At the tail of a low robot base, a steel channel 151 mm wide inside needs an end wall that also catches the latch of the hatch above it; 300 are needed a year, for indoor use with occasional drips. Measured back from the robot's middle and up from the floor, the channel ends at 250 mm, the floor pan's top lies at 38.5 mm and the deck's underside at 137.5 mm, and the hatch's foam gasket needs a level seat at that same height from 238 to 243 mm. The latch bolt is 14 mm wide, has its top at 135.9 mm, reaches back to 236 mm when shut and draws 6 mm forward to open, while two cable grommets need 34 mm holes at 80 mm height, 48 mm either side of the centre line. Each of the channel's 1.5 mm webs has two slots for tabs, open at the channel's end, 1.6 mm deep and 10.2 mm high, with their middles at 55 and 120 mm height.

One bend in 1.5 mm DC01 sheet gives both the wall and the catch. The upright closes the channel and holds the two 34 mm grommet holes. The flange at its top faces forward and does two jobs: the gasket lies on it, and the latch bolt hooks beneath it.

The flange is 18 mm long, from 250 to 232 mm. The shut bolt then has 4 mm of hold, and the drawn bolt clears the edge by 2 mm. Its underside lies at 136 mm, so the bolt slides in with 0.1 mm to spare and the gasket stays squeezed.

Two tabs on each side enter slots in the channel's webs and set the height of the flange before welding. That matters here, because latch and gasket both depend on it.

CAD program (build123d, mm):

```python
"""Rear bulkhead."""

from build123d import *

SIDES = (1, -1)  # left, right; also front, rear
SHEET, BEND_R = 1.5, 2
DECK_Z = 139
FLOOR_Z = 37
UNDER_DECK = DECK_Z - SHEET
TAB_W = 10
TAB_L = 1.3
PAN_TOP = FLOOR_Z + SHEET
SPINE_X = 250
SPINE_Y = 77
BAY_Y = SPINE_Y - SHEET
KEEPER_X = -232
GROMMET_D = 34
TAIL_GROMMET = (48, 80)
BULKHEAD_TABS = (55, 120)


def facing(origin, z_dir, x_dir=None):
    return Plane(origin=origin, x_dir=x_dir, z_dir=z_dir).location


TAIL_GROMMETS = [facing((SHEET / 2 - SPINE_X, s * TAIL_GROMMET[0], TAIL_GROMMET[1]), (1, 0, 0), (0, 1, 0)) for s in SIDES]
BASE = (Align.CENTER, Align.CENTER, Align.MIN)


def outline(*corners):
    """A polygon. A corner given as (x, y, r) is rounded."""
    with BuildSketch() as shape:
        Polygon(*[c[:2] for c in corners], align=None)
        for x, y, *r in corners:
            if r:
                fillet(shape.vertices().sort_by_distance((x, y, 0))[0], r[0])
    return shape.sketch


def strip(points, t=SHEET, r=BEND_R):
    """The section of a bent sheet. The points run along one face, with the metal on their left."""
    ways = [(Vector(b) - Vector(a)).normalized() for a, b in zip(points, points[1:])]
    near, far = [], []
    for point, before, after in zip(points, [ways[0], *ways], [*ways, ways[-1]]):
        other = Vector(point) + Vector(0, 0, 1).cross(before + after) * (t / (1 + before.dot(after)))
        turn = before.cross(after).Z
        radii = [(), ()] if abs(turn) < 1e-6 else [(r + t,), (r,)] if turn > 0 else [(r,), (r + t,)]
        near.append((*point, *radii[0]))
        far.append((other.X, other.Y, *radii[1]))
    return outline(*near, *reversed(far))


def holes(places, d, reach=8):
    with Locations(*places):
        Cylinder(d / 2, 2 * reach, mode=Mode.SUBTRACT)


def tabs(places, long, wide):
    """Each stands on its place, along z."""
    with Locations(*places):
        Box(long, wide, TAB_L, align=BASE)


def bulkhead_tabs(e):
    return [facing((e * (SPINE_X - SHEET / 2), s * BAY_Y, z), (0, s, 0), (0, 0, 1)) for s in SIDES for z in BULKHEAD_TABS]


with BuildPart() as bulkhead:
    extrude(Plane.XZ * strip([(KEEPER_X, UNDER_DECK), (-SPINE_X, UNDER_DECK), (-SPINE_X, PAN_TOP)]), BAY_Y, both=True)
    holes(TAIL_GROMMETS, GROMMET_D)
    tabs(bulkhead_tabs(-1), TAB_W, SHEET)

result = bulkhead.part
```
